- Carries the brush gear of a 24 V motor.
- Datum: the rear shield's spigot end, z = 0, z rearward. x runs from the axis to the lead exit; angles and y counter-clockwise from behind. Brushes at 0 and 180°, in front.
- Tube: 42 mm outside, 38 mm bore; notch 7 mm wide at 0°, open back from z = -2.2.
- On radius 16: M2.5 fixing screws at 60 and 235°, M3 tie screws passing at 90 and 270°.
- A 16 mm bearing passes through the middle.
- Behind, the rear shield's 20 mm bearing boss begins at z = 1.5. Its lugs for the fixing screws begin at z = 0 and reach in to radius 13.2.
- Brush guides: two tangs each, 3.5 × 0.4 mm, at x = 9.5 to 13, y = ±2.25, folded outward behind.
- Springs: bore 3.75 mm, axis at x = 13.5, y = -8.1; tail along y = -6, pushing to +y. The leg must park near (17, -4.5) while the rotor enters. Repeat at 180°.
- A 1.5 mm lead runs behind, radius 11.4, 222 to 310°, and must stay put.
- Brush dust, heat. 20,000 yearly.

Live metal, hot brushes and many small posts point to a moulded insulator: PBT-GF30 V0, which keeps its size and doesn't feed a flame.

The plate is 2 mm thick and 37.6 mm across, 0.2 mm clear of the tube all round. A 6.8 mm nose enters the tube's notch and fixes the angle between brushes and magnets. The 16.6 mm hole passes the bearing. Slots 1 mm wide take the guides' tangs, and open slots 4 mm wide pass the tie screws.

Each spring gets a 3.3 mm post, 4.5 mm high, and a 1.6 mm peg that holds its tail. A third peg, 1.2 mm across and 3.8 mm high, holds the leg back, so the brush stays free until the rotor is in.

On the back, two curved walls stand 1.4 mm apart and grip the 1.5 mm lead. The inner wall is the lower, 1.2 mm against 2 mm, to stay 0.3 mm off the boss. A flat on the rim at 180° keeps the gate's stub off the tube.

The part in OpenSCAD (millimetres):

```openscad
// Brush plate; z = 0 is its front face, 2 mm in front of the brief's datum. Each spring has a post, a peg for its tail and a rest for its leg; on the back a channel keeps the black lead off boss and lug.

$fn = 96;

BODY_D = 42;
M2_5_CLEAR = 2.9;
BOLT_CIRCLE = 32;  // the tie screws
DRAFT_OUT = 1;
TIE_ANGLES = [90, 270];
POLE_ANGLES = [0, 180];
PLATE_D = 37.6;
PLATE_T = 2;
PLATE_HOLE = 16.6;
GATE_FLAT = 17.8;
TIE_SLOT_W = 4;
NOSE_W = 6.8;
PLATE_SCREW_R = 16;
PLATE_SCREW_ANGLES = [60, 235];
BRUSH_W = 4;
BRUSH_PLAY = 0.1;
TANG_FROM = 9.5;
TANG_W = 3.5;
TANG_SLOT = 1;
POST_AT = [13.5, -8.1];
POST_D = 3.3;
POST_H = 4.5;
PEG_X = 9.2;
PEG_D = 1.6;
PEG_H = 2;
REST_AT = [17.1, -4.5];  // the spring's leg is parked behind this peg until the rotor is in
REST_D = 1.2;
REST_H = 3.8;
WIRE_D = 0.45;
COIL_R = 2.1;
// the channel that grips the black lead
WAY_R = 11.4;
WAY_W = 1.4;
WAY_WALL = 0.8;
WAY_HEIGHTS = [1.2, 2];
WAY_ANGLES = [222, 310];
LEAD_ANGLE = 0;
GUIDE_W = BRUSH_W + BRUSH_PLAY;
PEG_AT = [PEG_X, POST_AT[1] + COIL_R + (WIRE_D + PEG_D) / 2];
SINK = 0.5;  // how far pegs and walls reach into the plate

module around(r, angles) {
    for (a = angles)
        rotate(a) translate([r, 0]) children();
}

// points of an arc, without its last one
function arc(r, from, to, at = [0, 0], n = 48) =
    [for (i = [0 : n - 1])
        let (a = from + (to - from) * i / n)
        at + r * [cos(a), sin(a)]];

module slot_arc(r, w, from, to) {
    polygon(concat(
        arc(r + w / 2, from, to),
        arc(w / 2, to, to + 180, r * [cos(to), sin(to)]),
        arc(r - w / 2, to, from),
        arc(w / 2, from + 180, from + 360, r * [cos(from), sin(from)])
    ));
}

module outline() {
    difference() {
        intersection() {
            union() {
                circle(d = PLATE_D, $fn = 192);
                around(0, [LEAD_ANGLE])
                    translate([0, -NOSE_W / 2]) square([BODY_D, NOSE_W]);
            }
            circle(r = BODY_D / 2 - 0.1, $fn = 192);
        }
        circle(d = PLATE_HOLE, $fn = 192);
        around(GATE_FLAT, [180])
            translate([0, -PLATE_D / 2]) square(PLATE_D);
        around(BOLT_CIRCLE / 2, TIE_ANGLES)
            hull()
                for (x = [0, TIE_SLOT_W])
                    translate([x, 0]) circle(d = TIE_SLOT_W);
        around(PLATE_SCREW_R, PLATE_SCREW_ANGLES)
            circle(d = M2_5_CLEAR);
        around(TANG_FROM + TANG_W / 2, POLE_ANGLES)
            for (side = [-1, 1])
                translate([0, side * (GUIDE_W + TANG_SLOT) / 2])
                    square([TANG_W + 0.1, TANG_SLOT], center = true);
    }
}

// stands on the front face and points to -z
module peg(d, height) {
    translate([0, 0, -height])
        cylinder(
            h = height + SINK,
            r1 = d / 2 - height * tan(DRAFT_OUT),
            r2 = d / 2 + SINK * tan(DRAFT_OUT)
        );
}

union() {
    linear_extrude(PLATE_T) outline();

    around(0, POLE_ANGLES) {
        translate(POST_AT) peg(POST_D, POST_H);
        translate(PEG_AT) peg(PEG_D, PEG_H);
        translate(REST_AT) peg(REST_D, REST_H);
    }

    for (i = [0, 1])
        translate([0, 0, PLATE_T - SINK])
            linear_extrude(WAY_HEIGHTS[i] + SINK)
                slot_arc(
                    WAY_R + (2 * i - 1) * (WAY_W + WAY_WALL) / 2,
                    WAY_WALL, WAY_ANGLES[0], WAY_ANGLES[1]
                );
}
```
